- Joins the air piston of a vacuum valve to its sealing disc; it slides 12 mm upward to open.
- Datum: top of the disc's boss with the valve shut, z up.
- Disc: boss 20 across, M8 thread 11 deep. A thin welded bellows, 24 inside, surrounds the stem and is fixed to the disc; it must not be twisted.
- Bronze bush: bore 12.05, z = 53 to 63. Above it, to z = 66.2, an 11.6 x 2.4 ring seals on the stem.
- Piston: sits on a washer 21 x 8.4 x 4 whose underside is at z = 74. Its bore is 8.05 and its top is at z = 91. An 8 x 1.5 ring seals it to the stem just above the washer. An M8 locking nut, 9.2 high, goes on top.
- Room above: up to z = 121.
- Load: at most 925 N of pull, from 5 bar under the piston. Air only, no vacuum.
- 60 a year.

Bush and seal both run on the stem, so I start from ground 12 mm stainless bar and leave that surface as it is. Only the ends are turned.

Both ends step down to 8 mm. The lower M8 is 9 long and has a relief of 6.2 x 2 below the shoulder, so the shoulder seats squarely on the disc's boss. That relief is the weakest section: 925/30 = 31 MPa, little for 304.

The shoulders are 74 mm apart, which sets the piston's height. The upper end is 27 long: 17 for washer and piston, 9.2 for the nut, and 0.8 to spare. Its first 14 mm stay plain, as the piston's small ring seals there and a thread would leak.

Tightening the nut would turn the stem, and with it the disc and its bellows. A screwdriver slot in the top, 1.5 wide and 2 deep, holds the stem still. The upper shoulder has a lead, 0.3 deep and 1 mm long.

The part in build123d (millimetres):

```python
"""Valve stem."""

from build123d import *

X, Y, Z = Vector(1, 0, 0), Vector(0, 1, 0), Vector(0, 0, 1)
M8_RELIEF_D, M8_RELIEF_L = 6.2, 2
VALVE_SEAT = -20
POPPET_T = 8
POPPET_BOSS = 10
STEM_D = 12
PISTON_Z = 72
STEM_SLOT = (1.5, 2)


def block(x, y, z, mode=Mode.ADD):
    """A box. Each side is a pair (from, to), or a length about 0."""
    spans = [s if isinstance(s, tuple) else (-s / 2, s / 2) for s in (x, y, z)]
    with Locations(tuple((a + b) / 2 for a, b in spans)):
        Box(*(abs(b - a) for a, b in spans), mode=mode)


def outline(points, plane=Plane.XY):
    """A polygon; a third number rounds that corner."""
    with BuildSketch(plane) as sketch:
        Polygon(*[p[:2] for p in points], align=None)
        for u, v, *radius in points:
            if radius:
                fillet(sketch.vertices().sort_by_distance((u, v))[0], radius[0])
    return sketch.sketch


def turned(profile, origin=(0, 0, 0), along=Z, mode=Mode.ADD):
    """A profile of (radius, height) points, revolved."""
    radial = Y if abs(along.X) > 0.5 else X
    revolve(outline(profile, Plane(origin, radial, radial.cross(along))), Axis(origin, along), mode=mode)


STEM_Z = VALVE_SEAT + POPPET_T + POPPET_BOSS
STEM_L, STEM_THREADS = PISTON_Z - STEM_Z, (9, 27)

r, low, top, relief = STEM_D / 2, -STEM_THREADS[0], STEM_L + STEM_THREADS[1], M8_RELIEF_D / 2
with BuildPart() as stem:
    turned([(0, low), (3.2, low), (4, low + 0.8), (4, 0), (r, 0), (r, STEM_L - 1), (r - 0.3, STEM_L), (4, STEM_L), (4, top - 0.8), (3.2, top), (0, top)])
    turned([(relief, -M8_RELIEF_L), (r, -M8_RELIEF_L), (r, 0), (relief, 0)], mode=Mode.SUBTRACT)
    block(STEM_D, STEM_SLOT[0], (top - STEM_SLOT[1], top), Mode.SUBTRACT)

result = stem.part
```
